To lock the door of a pressure furnace, a worm gear motor turns a large ring through 22.5° by a toothed sector, and this gear links the two. The sector has module 4, a pressure angle of 20°, a pitch radius of 500 mm and a thickness of 20 mm, and its centre is 540 mm from the motor's output axis; measured back from the sector's front face, the motor's hollow shaft begins at 54.4 mm and is 92 mm long, with a 25 mm bore, a 40 mm outside and a keyway for an 8 x 7 x 50 mm key, while a sheet guard stands 8 mm ahead of that face. The motor gives 65 N m and briefly 96, the mesh is greased and needs 0.4 mm of backlash, half of which is cut into the sector's teeth, and 20 gears are made a year.

A centre distance of 540 mm leaves a pitch radius of 40 mm, so 20 teeth of module 4, enough to avoid undercut. They are 25 mm wide and overlap the 20 mm sector on both sides. At 96 N m the tooth force is 96 / 0.04 = 2,400 N, and the teeth bend at about 2,400 / (20 x 4 x 0.32) = 94 MPa, which C45 bears without hardening.

Gear and shaft are one turned piece, hobbed afterwards, so only the motor end needs a key. The gear overhangs, so the shaft is 35 mm thick up to the hollow shaft, where it steps down to 25 mm and bends at 2,550 x 44.4 / 1,534 = 74 MPa.

That step seats on the hollow shaft's end. The shaft stops 1 mm short of the other end, so a washer and a screw in its M10 thread pull the joint tight.

The model, in CadQuery:

```python
"""Pinion. Cut on its shaft, which is keyed into the worm wheel.

The gear's front face is on y = 0, 2.15 mm ahead of the sector's, and y runs back to the motor.
PINION_Y and DRIVE_PLATE_Y count from the furnace's front panel.
"""

from math import acos, cos, degrees, pi, radians, sin, tan
import cadquery as cq

MODULE = 4
PINION_TEETH = 20
BACKLASH = 0.4
PRESSURE_ANGLE = 20
PINION_Y = 128
PINION_WIDTH = 25
PINION_COLLAR = 35
SHAFT_D = 25
KEY, KEY_SEAT = (8, 7, 50), 4                   # DIN 6885
DRIVE_PLATE_Y = 172
DRIVE_PLATE = (200, 15)
DRIVE_BACK = DRIVE_PLATE_Y + DRIVE_PLATE[1]
WORM_FACES = 87
WORM_HUB = 92
WORM_HUB_Y = DRIVE_BACK - (WORM_HUB - WORM_FACES) / 2
TAP_DEPTH = {5: 14, 6: 11, 8: 20, 10: 32, 12: 28, 16: 35}  # of blind holes


def rod(d, length):
    return cq.Workplane("XZ").circle(d / 2).extrude(-length)


def polar(radius, angle):
    return radius * cos(radians(angle)), radius * sin(radians(angle))


def tooth_gap(teeth, width):
    """Involute tooth space, centred on the X axis."""
    pitch = MODULE * teeth / 2
    base, root, top = pitch * cos(radians(PRESSURE_ANGLE)), pitch - 1.25 * MODULE, pitch + 1.1 * MODULE
    involute = lambda r: tan(acos(base / r)) - acos(base / r)
    half = lambda r: degrees((pi * MODULE + BACKLASH) / (4 * pitch) + involute(max(r, base)) - involute(pitch))
    low = max(base, root)
    radii = [low + (top - low) * (k / 4) ** 1.5 for k in range(5)]
    lower = [polar(r, -half(r)) for r in radii]
    upper = [polar(r, half(r)) for r in reversed(radii)]
    return (
        cq.Workplane("XZ")
        .moveTo(*polar(root, -half(root)))
        .lineTo(*lower[0])
        .spline(lower[1:], includeCurrent=True)
        .threePointArc((top, 0), upper[0])
        .spline(upper[1:], includeCurrent=True)
        .lineTo(*polar(root, half(root)))
        .threePointArc((root, 0), polar(root, -half(root)))
        .close()
        .extrude(-width)
        .edges("|Y").edges("<X")
        .fillet(0.48 * MODULE)
    )


shoulder = WORM_HUB_Y - PINION_Y
length = shoulder + WORM_HUB - 1

pinion = rod(MODULE * (PINION_TEETH + 2), PINION_WIDTH)
gap = tooth_gap(PINION_TEETH, PINION_WIDTH)
for k in range(PINION_TEETH):
    pinion = pinion.cut(gap.rotate((0, 0, 0), (0, 1, 0), (k + 0.5) * 360 / PINION_TEETH))

shaft = rod(SHAFT_D - 0.02, length).faces(">Y").edges().chamfer(1)
key_seat = (
    cq.Workplane("XY", origin=(0, shoulder + WORM_HUB / 2, SHAFT_D / 2 - KEY_SEAT))
    .slot2D(KEY[2], KEY[0], 90)
    .extrude(SHAFT_D / 2 + KEY_SEAT)
)

result = (
    pinion
    .union(rod(PINION_COLLAR, shoulder))
    .union(shaft)
    .cut(key_seat)
    .faces(">Y").workplane(origin=(0, length, 0))
    .hole(10, TAP_DEPTH[10])
)
```
